Two cable bundles, 18 and 19 mm thick, enter the base of a welding robot and turn up through its centre. The turning axis twists them up to 165° each way, so their lower ends must be held still.

- Seat: the flat underside of a cast web, with two M4 threads 12 mm apart and 10 mm deep.
- Both bundles run level and parallel to the line of the screws, with their centres about 38 mm below the seat. One passes under the screws, the other beside it, no more than 25 mm from the screw line.
- They are held by ordinary cable ties, and each must be replaceable without freeing the other.
- A cover lies 58 mm below the seat.
- The space is closed but not sealed. No edge may cut a cable.
- 400 a year.

The bundles hang side by side below a flat seat, so an L is enough: a foot on the web and an upright between the bundles, with one tied to each face.

I cut it from 2 mm DC01 sheet, bend it once at 2 mm radius, tumble it to take off the sharp edges and zinc-plate it. A casting or a milled block would do no more here.

The foot has two 4.5 mm holes, 12 mm apart. The piece is 24 mm wide, which gives each bundle a flat length to lie against, so that it cannot pivot on one edge. The upright ends 50 mm from the seat, 8 mm clear of the cover.

Two slots, 14 × 3 mm, lie 32 and 44 mm from the seat, on either side of the bundles' centre line. A tie goes through both and round its bundle. The slots are long enough for two ties next to each other, so each bundle has its own. The corners are rounded to 3 mm.

The part in CadQuery (millimetres):

```python
"""Tie bracket, drawn upside down: the seat is z = 0 and +z points down from it. The two screws lie on the x axis."""

import cadquery as cq

CLEAR = {3: 3.4, 4: 4.5, 5: 5.5, 6: 6.6, 8: 9, 10: 11, 16: 18}
TIE_W, TIE_H, TIE_T, TIE_SCREWS = 24, 50, 2, 12  # the harness's tie bracket


def pair(apart):
    return [(-apart / 2, 0), (apart / 2, 0)]


TIE_BEND = 9  # the foot folds up from this line on, with an inner radius of TIE_T


def tie_bracket():
    """A foot with two screws, and an upright whose two slots take the cable ties."""
    back = TIE_BEND + 2 * TIE_T
    body = (
        cq.Workplane("YZ", origin=(-TIE_W / 2, 0, 0))
        .moveTo(-8, 0)
        .lineTo(TIE_BEND, 0)
        .tangentArcPoint((back, 2 * TIE_T), relative=False)
        .lineTo(back, TIE_H)
        .lineTo(back - TIE_T, TIE_H)
        .lineTo(back - TIE_T, 2 * TIE_T)
        .tangentArcPoint((TIE_BEND, TIE_T), relative=False)
        .lineTo(-8, TIE_T)
        .close()
        .extrude(TIE_W)
        .edges("(|Z and <Y) or (|Y and >Z)")
        .fillet(3)
    )
    screws = cq.Workplane("XY").pushPoints(pair(TIE_SCREWS)).circle(CLEAR[4] / 2).extrude(TIE_T)
    slots = (
        cq.Workplane("XZ", origin=(0, back, 0))
        .pushPoints([(0, TIE_H - 6), (0, TIE_H - 18)])
        .slot2D(14, 3)
        .extrude(TIE_T)
    )
    return body.cut(screws).cut(slots)


result = tie_bracket()
```
